Customers buy this desk clock for the swirling, glossy colour of its round face, and no two may look alike. The face is also the body that carries everything else. Positions are from the centre of its front surface.

1. A quartz movement hangs behind it. The movement's M8 bush, 10 mm long, passes through the centre. The bush must also take a rubber washer (0.88 mm when squeezed), a 14 mm brass washer 0.4 mm thick and a 2 mm nut.
2. A flat ring of hour marks, 118.5 mm across, is glued to the front.
3. The clock leans back 15° in a stand. Its rim bears on two sloping sheet edges, 62.3 mm from the centre and 39° to each side of six o'clock. The stand's back rests are cut to suit.
4. A thumb may press straight down on the top of the rim with 50 N. The two sheet edges then push the rim backward, square to the face, with 28 N in all, 48 mm below the centre.
5. We need 300 a year, for use indoors.

Swirls that differ each time call for pigmented epoxy, poured by hand. A silicone mould, filled face down, gives the front its gloss and forms the rim and bore, so nothing needs turning.

The bush allows 10 − 0.88 − 0.4 − 2 = 6.7 mm of thickness, and I use 6 mm. Under the thumb, bending across the bore is at most 28 × 48 / (116.5 × 6² / 6) = 1.9 MPa, which is little for epoxy.

The disc is 125 mm across. Its front edge is rounded 2 mm, so the stand touches a curve 1.2 mm behind the face and no sharp corner that could chip. The round leaves 121 mm flat, enough for the ring.

Rim and bore have 1° of draft, so the casting lifts out of the mould. The bore is 8.5 mm at the back and 8.7 mm at the face, which clears the bush. A 0.4 mm chamfer breaks the back edge.

The part in FreeCAD (millimetres):

```python
"""Dial."""

import math

import FreeCAD as App
import Part
from FreeCAD import Vector

DIAL_D = 125
DIAL_EDGE_R = 2
DIAL_T, DIAL_CHAMFER, DRAFT = 6, 0.4, 1
DIAL_BORE = 8.5  # clearance hole for the M8 bush

inset = DIAL_T * math.tan(math.radians(DRAFT))


def outer_rim(shape, z):
    """Largest circular edge at height z."""
    rims = [
        e
        for e in shape.Edges
        if isinstance(e.Curve, Part.Circle) and abs(e.Curve.Center.z - z) < 1e-6
    ]
    return max(rims, key=lambda e: e.Curve.Radius)


profile = Part.makePolygon(
    [
        Vector(DIAL_BORE / 2, 0, -DIAL_T),
        Vector(DIAL_D / 2, 0, -DIAL_T),
        Vector(DIAL_D / 2 - inset, 0, 0),
        Vector(DIAL_BORE / 2 + inset, 0, 0),
        Vector(DIAL_BORE / 2, 0, -DIAL_T),
    ]
)
dial = Part.Face(profile).revolve(Vector(0, 0, 0), Vector(0, 0, 1), 360)
dial = dial.makeFillet(DIAL_EDGE_R, [outer_rim(dial, 0)])
dial = dial.makeChamfer(DIAL_CHAMFER, [outer_rim(dial, -DIAL_T)])

result = dial
Part.show(result)
```
